The elbow housing of a hand-guided arm is open on one side. This part closes it and carries one end of the elbow shaft.

Datum: the housing's open face, outward positive; angles counter-clockwise seen from outside.

- Housing: 86 mm outside, 74 mm bore. M3 threads at 40 mm radius, at 0, 120, 180, 240 and 300°.
- Bearing 15 x 28 x 7 mm, from -4.5 to 2.5 mm, with up to 1.1 kN across it. The forearm's 19 mm hub passes through to it.
- The forearm's disc turns at 4.5 mm. A screw head inside the housing, 27 mm from the axis, comes up to -2.75 mm.
- A pin on the disc, in a 16 mm rubber sleeve, moves at 26 mm radius from 115 to 225°. The part must stop it at both ends and take 1.4 J within 4° more.
- A motor lead in a 5 mm sleeve moves at 32 mm radius from 267 to 377°.
- Needed: 40 a year.

This cover is also a bearing carrier and an end stop. It is turned from 6061, so that the bearing seat and the 74 mm pilot are cut in one clamping and run true; slots and screw holes are milled afterwards.

The rim is 3.5 mm thick and stays 1 mm clear of the forearm's disc. The pilot enters the housing by 2 mm, which misses the screw head inside. Only the 34 mm hub goes deeper, to carry the full 7 mm of the bearing. A 1 mm lip with a 24 mm bore holds the bearing and lets the forearm's hub through.

The stop slot is 17 mm wide, and its ends meet the rubber sleeve at the limits of travel. Taking 1.4 J over 4°, or 1.8 mm, means about 770 N on average, spread over 5.5 mm of thickness. Between this slot and the bearing 3.5 mm of metal remain.

The lead's slot is 6 mm wide and runs 4° further at each end, for the buffer's give.

CAD program (CadQuery, mm):

```python
"""Elbow plate. z points outward, and the housing's open face lies at z = 9.5 (DISC_OPEN)."""

from math import cos, radians, sin
import cadquery as cq

RANGE = dict(turret=(-100, 100), shoulder=(-5, 100), elbow=(35, 145), roll=(-165, 165), pitch=(25, 155), spin=(-135, 135))
JOINT_BEARING = (15, 28, 7)
DISC_R = 43
DISC_OPEN = 9.5
POCKET_R = 37
PLATE_IN, PLATE_OUT, PLATE_SEAT, PLATE_BOLT_R, PLATE_BOLT_ANGLES = 7.5, 13, 5, 40, (90, 30, -30, -90, -150)
SLOT_R, PIN_ANGLE, LEAD_R, LEAD_ANGLE = 26, -10, 32, 142
STOP_SLOT_W = 17
ELBOW_OVERRUN = 4
CLEARANCE = {2.5: 2.9, 3: 3.4, 4: 4.5, 5: 5.5, 6: 6.6, 8: 9}
SEAT_TIGHT = 0.016


def polar(r, angle, z=0):
    return cq.Vector(r * cos(radians(angle)), r * sin(radians(angle)), z)


def arc_slot(r, start, size, width):
    """A round-ended slot along an arc about the origin, as a tool of the plate's height."""
    end, middle, half = start + size, start + size / 2, width / 2
    first = polar(r + half, start)
    return (
        cq.Workplane("XY")
        .moveTo(first.x, first.y)
        .threePointArc(polar(r + half, middle), polar(r + half, end))
        .threePointArc(polar(r, end) + polar(half, end + 90), polar(r - half, end))
        .threePointArc(polar(r - half, middle), polar(r - half, start))
        .threePointArc(polar(r, start) + polar(half, start - 90), first)
        .close()
        .extrude(PLATE_OUT)
    )


PLATE_BOLTS = [polar(PLATE_BOLT_R, a - 90) for a in PLATE_BOLT_ANGLES]


def plate_section(edge=0.4):
    """Half section of rim, pilot and bearing seat, from the outer face inward, with its square outer corners broken."""
    bore, floor = (JOINT_BEARING[1] - SEAT_TIGHT) / 2, PLATE_SEAT + JOINT_BEARING[2]
    pilot = POCKET_R - 0.01
    return [
        (12, PLATE_OUT - edge), (12 + edge, PLATE_OUT),
        (DISC_R - edge, PLATE_OUT), (DISC_R, PLATE_OUT - edge),
        (DISC_R, DISC_OPEN + edge), (DISC_R - edge, DISC_OPEN),
        (pilot, DISC_OPEN),
        (pilot, PLATE_IN + edge), (pilot - edge, PLATE_IN),
        (17, PLATE_IN),
        (17, PLATE_SEAT + edge), (17 - edge, PLATE_SEAT),
        (bore + edge, PLATE_SEAT), (bore, PLATE_SEAT + edge),
        (bore, floor),
        (12 + edge, floor), (12, floor + edge),
    ]


least, most = RANGE["elbow"]
part = cq.Workplane("XZ").polyline(plate_section()).close().revolve(360, (0, 0), (0, 1))

# one slot stops the elbow, the other passes the roll motor's lead
for r, angle, width, spare in ((SLOT_R, PIN_ANGLE, STOP_SLOT_W, -1), (LEAD_R, LEAD_ANGLE, 6, ELBOW_OVERRUN)):
    part = part.cut(arc_slot(r, angle - most - 90 - spare, most - least + 2 * spare, width))

# for M3 screws with an ISO 10642 head
result = (
    part.copyWorkplane(cq.Workplane("XY", origin=(0, 0, PLATE_OUT)))
    .pushPoints(PLATE_BOLTS)
    .cskHole(CLEARANCE[3], 2.24 * 3, 90)
)
```
